- Two equal gear pairs carry drive from two motors to two shafts at a robot's elbow, at 1:1. One stock item is wanted for all four places.
- Every shaft is 20 mm, with a 6 mm key, and leaves exactly 38 mm between the faces that hold the gear endways. All four spaces lie side by side, between the same two planes.
- On the driven shafts, the last 5 mm of that space, at the same end for both, lie in a bearing's 42 mm bore in the housing's wall. The bearing's circlip leaves 33.7 mm free there.
- Motor and driven shaft of a pair are 70 mm apart.
- The two driven shafts run parallel, only 54 mm apart, and the pairs must not touch.
- Up to 15 N m and 3,600 rpm, reversing, in grease.
- 1,200 a year.

At 1:1 over 70 mm the pitch diameter is 70 mm, which I make as 35 teeth of module 2. The tips then measure 74 mm, but the two driven shafts are only 54 mm apart. The pairs have to run in different planes.

So the teeth sit off centre on the 38 mm length: a 6 mm hub, 12 mm of teeth, then a 20 mm hub. Turned round, the same gear has its teeth 20 to 32 mm along instead of 6 to 18. One pair is mounted each way, with 2 mm between them. The hub is 32 mm across, so the other pair's tips pass it by 1 mm. Either end of it also goes through the bearing's circlip, and the 6 mm hub keeps the teeth 1 mm off the housing's wall.

The tooth force is 15 / 0.035 = 430 N, roughly 50 MPa at the root, so 12 mm of width is ample. Case-hardened 16MnCr5 is there for wear at 3,600 rpm. The blank is turned, the keyway broached, the teeth hobbed, and the bore ground after hardening.

The part in build123d (millimetres):

```python
"""Rear gear."""

import math
from typing import NamedTuple
from build123d import *

UP = (0, 0, 1)
STOCK = 3
LEAD = 0.5
JOURNAL = 0.01
PITCH = {3: 0.5, 4: 0.7, 5: 0.8, 6: 1, 8: 1.25, 10: 1.5, 12: 1.75, 16: 2, 20: 2.5}
SHAFT_D = 20
JOURNAL_D = SHAFT_D + JOURNAL
SPUR_MODULE = 2
REAR_TEETH = 35
REAR_GEAR_LONG = 38
REAR_FACE = 12
REAR_HUB = 6
HUB_D = 32


class Seat(NamedTuple):
    """A milled round face or bore. at: the middle of its floor; boss: a spigot that stays; fit: the wall is finished to H7 or h7."""
    name: str
    at: Location
    d: float
    high: float
    fit: bool = False
    boss: float = 0


class Flat(NamedTuple):
    """A face that is milled right across."""
    name: str
    at: Location
    size: tuple
    high: float = STOCK + 1


class Groove(NamedTuple):
    """A circlip's groove in a bore, DIN 472. at: the middle of its lower flank."""
    name: str
    at: Location
    d: float
    wide: float
    bore: float


class Keyseat(NamedTuple):
    """DIN 6885 A. at: the middle of its floor."""
    name: str
    at: Location
    long: float
    wide: float
    high: float


class Holes(NamedTuple):
    """kind: drill, tap or ream. sink: a counterbore (diameter, height) that stands above each place; through: the hole ends in the open."""
    name: str
    places: list
    d: float
    deep: float
    kind: str = "drill"
    sink: tuple = ()
    through: bool = False
    pitch: float = 0

    def thread_pitch(self):
        return self.pitch or PITCH[self.d]

    def core(self):
        """Diameter and depth of the tap drill's hole."""
        return round(self.d - self.thread_pitch() + 0.01, 1), self.deep + 3 * self.thread_pitch()


def cutters(f):
    """What a feature takes away."""
    if isinstance(f, Seat):
        r, b, lead = f.d / 2, f.boss / 2, LEAD * f.fit
        outer = [(r, f.high - lead), (r + lead, f.high)] if lead and not b else [(r, f.high)]
        inner = [(b - lead, f.high), (b, f.high - lead)] if lead and b else [(b, f.high)]
        return [turned([(b, 0), (r, 0), *outer, *inner]).moved(f.at)]
    if isinstance(f, Groove):
        return [turned([(0, 0), (f.d / 2, 0), (f.d / 2, f.wide), (0, f.wide)]).moved(f.at)]
    if isinstance(f, Holes):
        top = [(f.sink[0] / 2, 0), (f.sink[0] / 2, f.sink[1]), (0, f.sink[1])] if f.sink else [(0, 0)]
        core, drilled = f.core() if f.kind == "tap" and not f.through else (0, 0)
        end = [(0, -drilled), (core / 2, -drilled), (core / 2, -f.deep)] if core else [(0, -f.deep)]
        hole = turned([*end, (f.d / 2, -f.deep), (f.d / 2, 0), *top])
        return [hole.moved(at) for at in f.places]
    with BuildPart() as pocket:
        with BuildSketch(Plane(f.at)):
            Rectangle(*f.size) if isinstance(f, Flat) else SlotOverall(f.long, f.wide)
        extrude(amount=f.high + isinstance(f, Keyseat))
    return [pocket.part]


def machine(features):
    """Cuts seats, faces and grooves, then holes, from the part that is being built."""
    for drilled in (False, True):
        tools = [tool for f in features if isinstance(f, Holes) == drilled for tool in cutters(f)]
        if tools:
            add(tools, mode=Mode.SUBTRACT)


def turned(profile):
    """The body that a closed profile (radius, z) sweeps about z."""
    with BuildPart() as body:
        with BuildSketch(Plane.XZ):
            with BuildLine():
                Polyline(*profile, close=True)
            make_face()
        revolve(axis=Axis.Z)
    return body.part


def stepped(steps, lead=LEAD, inside=False):
    """Points (radius, z) along steps (diameter, from, to, and a larger chamfer at the end), with a lead-in on each edge that stands out."""
    points, way = [], -1 if inside else 1
    for k, (d, z0, z1, *bevel) in enumerate(steps):
        end = bevel[0] if bevel else lead
        before, after = (steps[i][0] if 0 <= i < len(steps) else d - 99 * way for i in (k - 1, k + 1))
        r = d / 2
        points += [(r - lead * way, z0), (r, z0 + lead)] if d and (d - before) * way > 3 * lead > 0 else [(r, z0)]
        points += [(r, z1 - end), (r - end * way, z1)] if d and (d - after) * way > 3 * lead > 0 else [(r, z1)]
    return points


class Round(NamedTuple):
    """A turned piece: steps (diameter, from, to) along z, outside and inside; grooves (diameter, from, to) for circlips."""
    outside: list
    inside: list = []
    grooves: list = []
    lead: float = LEAD

    def body(self):
        bore = stepped(self.inside, self.lead, True) if self.inside else [(0, self.outside[0][1]), (0, self.outside[-1][2])]
        with BuildPart() as piece:
            add(turned(stepped(self.outside, self.lead) + bore[::-1]))
            for d, z0, z1 in self.grooves:
                add(turned([(d / 2, z0), (d, z0), (d, z1), (d / 2, z1)]), mode=Mode.SUBTRACT)
        return piece.part


def block(x, y, z, mode=Mode.ADD):
    """A box between two values on each axis."""
    with Locations((sum(x) / 2, sum(y) / 2, sum(z) / 2)):
        Box(x[1] - x[0], y[1] - y[0], z[1] - z[0], mode=mode)


def polar(r, angle, centre=(0, 0)):
    return centre[0] + r * math.cos(math.radians(angle)), centre[1] + r * math.sin(math.radians(angle))


KEYS = {15: (5, 5, 3, 2.3), 20: (6, 6, 3.5, 2.8), 35: (10, 8, 5, 3.3)}  # DIN 6885 by shaft: width, height, depth in the shaft and in the hub


def keyway(shaft, z0, z1):
    """Cuts a hub's keyway from the part that is being built."""
    block((0, shaft / 2 + KEYS[shaft][3]), (-KEYS[shaft][0] / 2, KEYS[shaft][0] / 2), (z0, z1), Mode.SUBTRACT)


def involute(angle):
    return math.tan(angle) - angle


class Gear(NamedTuple):
    """A spur gear: its turned blank, and involute teeth from z0 to z1 with one tooth on +x."""
    module: float
    teeth: int
    span: tuple
    blank: Round
    shaft: int = 0
    backlash: float = 0.15


def tips(module, teeth):
    return module * (teeth + 2)


def hub_gear(teeth, hub, face, long):
    steps = [(HUB_D, 0, hub), (tips(SPUR_MODULE, teeth), hub, hub + face)] + [(HUB_D, hub + face, long)] * (long > hub + face)
    return Gear(SPUR_MODULE, teeth, (hub, hub + face), Round(steps, [(JOURNAL_D + 0.01, 0, long)]), SHAFT_D)


REAR_GEAR = hub_gear(REAR_TEETH, REAR_HUB, REAR_FACE, REAR_GEAR_LONG)
g = REAR_GEAR
cuts = ()

pitch = g.module * g.teeth / 2
pressure = math.radians(20)
base, root, tip = pitch * math.cos(pressure), pitch - 1.25 * g.module, pitch + g.module + 0.4
start = max(base, root)

def gap(r):
    return math.degrees((math.pi * g.module / 2 + g.backlash) / 2 / pitch - involute(pressure) + involute(math.acos(min(base / r, 1))))

with BuildPart() as gear:
    add(g.blank.body())
    with BuildSketch(Plane.XY.offset(g.span[0]), mode=Mode.PRIVATE) as tooth_gap:
        with BuildLine():
            for way in (-1, 1):
                ThreePointArc(*[polar(r, way * gap(r)) for r in (start, (start + tip) / 2, tip)])
            Line(polar(tip, -gap(tip)), polar(tip, gap(tip)))
            Polyline(*dict.fromkeys([polar(start, -gap(start)), polar(root, -gap(start)), polar(root, gap(start)), polar(start, gap(start))]))
        make_face()
    with PolarLocations(0, g.teeth, 180 / g.teeth):
        add(extrude(tooth_gap.sketch, g.span[1] - g.span[0], dir=UP, mode=Mode.PRIVATE), mode=Mode.SUBTRACT)
    if g.shaft:
        keyway(g.shaft, g.blank.outside[0][1], g.blank.outside[-1][2])
    machine(cuts)

result = gear.part
```
